- Covers the electrics on one side of a floor-standing trainer's base. 1,600 a year, half for the left and half for the right.
- Datum: floor, the machine's middle plane, and the middle of the base pan's length.
- Pan: 269 mm long, reaching 210 from the middle plane, with end walls up to 34 high. Each end wall has M4 threads 60 and 185 out and 26 high.
- Inner edge: a steel ledge from 28.4 to 42.4 out. Its top is 111.7 high and 109 long, then falls at both ends on a 79.7 radius.
- Inside: a motor up to 100 high on one side, and beside it a circuit board, 53 to 203 out and from 15 to 125 off the middle towards the user. On the other, a heat sink 98 high and 165 to 205 out, whose fans blow outward, and a power supply 42.5 to 157.5 out.
- Someone may step on it: 800 N.
- Flame-retardant; wiped daily.

The hood is 280 mm long and too large for a modest moulding press, so it is vacuum-formed from flame-retardant ABS over a raised tool. That asks for draft, 3° at the ends and about 6° on the outer side, and for round edges: 84 mm shoulders and 20 mm along the outer rim.

Its shape is symmetrical, so one tool and one trimming jig serve both sides; the left hood is the right one turned round.

The wall is drawn 4 mm thick, but the sheet thins as it is formed: the hood's skin has nearly twice the area of its footprint, so 4 mm sheet would end at little over 2 mm on average. The crown meets the tool first and thins least; 6 mm sheet should leave 4 mm there, to be measured on the first hoods. The inside follows the ledge with 0.3 mm of play, so a foot on the crown presses on steel at the inner edge. An 800 N step still comes to an estimated 36 MPa, just under yield, and has to be tested. That is for a crown without holes, and so it has none. Among 5 mm holes over the heat sink, 9 mm apart, only 4 mm in every 9 would be left; even with a third less bending so near the rim, 24 × 9/4 = 54 MPa is well over the yield of about 40, and a heel there could crack the hood. The warm air has to leave by the side holes alone, and the temperatures inside have to be measured.

Forty 8 mm holes in the outer side face the heat sink and let warm air out. Four 5.5 mm holes take M4 screws, with room for forming tolerance.

The model, in build123d:

```python
"""Rear hood."""

import math
from build123d import *

RIGHT, LEFT = 1, -1
SIDES = (RIGHT, LEFT)
SHEET = 3.04
CLEAR = {3: 3.4, 4: 4.5, 5: 5.5, 6: 6.6, 8: 9}
SPINE_HALF = 25.4
SPINE_OUT = SPINE_HALF + SHEET
BASE_END = 480
HOOD_SPAN, HOOD_HALF, HOOD_Z, HOOD_R, HOOD_EDGE_R, HOOD_DRAFT = (200, 480), 232, (10, 116), 84, 20, 3
HOOD_WALL = 4
PAN_HALF = 210
HOOD_SCREWS, HOOD_SCREW_Z = (60, 185), 26
SIDE_VENTS, SIDE_VENT_D = [(x, z) for x in range(-54, 55, 12) for z in range(53, 90, 12)], 8  # facing the heat sink's fins; the crown has no holes, as it may be stepped on


def polar(r, angle, centre=(0, 0)):
    return (centre[0] + r * math.cos(math.radians(angle)), centre[1] + r * math.sin(math.radians(angle)))


def tangents(circles, grow=0, closed=True):
    """The straights of a line led round circles (x, y, r): r > 0 turns left, r < 0 right. grow shifts it to its right."""
    spans = []
    for a, b in zip(circles, [*circles[1:], circles[0]] if closed else circles[1:]):
        way = math.degrees(math.atan2(b[1] - a[1], b[0] - a[0]) - math.asin((b[2] - a[2]) / math.dist(a[:2], b[:2])))
        spans.append((Vector(polar(a[2] + grow, way - 90, a)), Vector(polar(b[2] + grow, way - 90, b))))
    return spans


def led_round(circles, grow=0, closed=True):
    spans, edges = tangents(circles, grow, closed), []
    for k, (start, end) in enumerate(spans):
        edges.append(Edge.make_line(start, end))
        onward = spans[(k + 1) % len(spans)][0]
        if (closed or k + 1 < len(spans)) and (onward - end).length > 1e-6:
            edges.append(Edge.make_tangent_arc(end, end - start, onward))
    return edges


def facing_up(edges):
    face = Face(Wire(edges))
    return face if face.normal_at().Z > 0 else -face


def outline(circles, grow=0):
    """A face of straights and tangent arcs."""
    return facing_up(led_round(circles, grow))


def discs(d, spots):
    return [Pos(*at) * Face(Wire.make_circle(d / 2)) for at in spots]


HOOD_LEAN = math.tan(math.radians(HOOD_DRAFT))
HOOD_SHOULDERS = [(s * ((HOOD_SPAN[1] - HOOD_SPAN[0]) / 2 - HOOD_LEAN * (HOOD_Z[1] - HOOD_R - HOOD_Z[0]) - HOOD_R * math.hypot(1, HOOD_LEAN)), HOOD_Z[1] - HOOD_R) for s in SIDES]


def hood_body(wall=0, past=0):
    """The hood's outside, or with wall its inside; past lengthens it at both open sides."""
    low, foot = HOOD_Z[0], (HOOD_SPAN[1] - HOOD_SPAN[0]) / 2 - wall + HOOD_LEAN * past
    with BuildPart(mode=Mode.PRIVATE) as body:
        with BuildSketch(Plane.XZ.offset(SPINE_OUT + 0.5 - past)):
            add(outline([(-foot, low - past, 0), (foot, low - past, 0), *[(*at, HOOD_R - wall) for at in HOOD_SHOULDERS]]))
        extrude(amount=HOOD_HALF + past)
        split(bisect_by=Plane((0, wall - HOOD_HALF, low), z_dir=(0, 1, -2 * HOOD_LEAN)))
        fillet(body.faces().sort_by(Axis.Y)[0].edges().sort_by(Axis.Z)[1:], HOOD_EDGE_R - wall)
    return body.part


with BuildPart() as hood:
    add(hood_body())
    add(hood_body(HOOD_WALL, 1), mode=Mode.SUBTRACT)
    with BuildSketch(Plane.YZ):
        add(discs(CLEAR[5], [(-y, HOOD_SCREW_Z) for y in HOOD_SCREWS]))
    extrude(amount=BASE_END, both=True, mode=Mode.SUBTRACT)
    with BuildSketch(Plane.XZ.offset(PAN_HALF)):
        add(discs(SIDE_VENT_D, SIDE_VENTS))
    extrude(amount=HOOD_HALF - PAN_HALF, mode=Mode.SUBTRACT)

result = hood.part
```
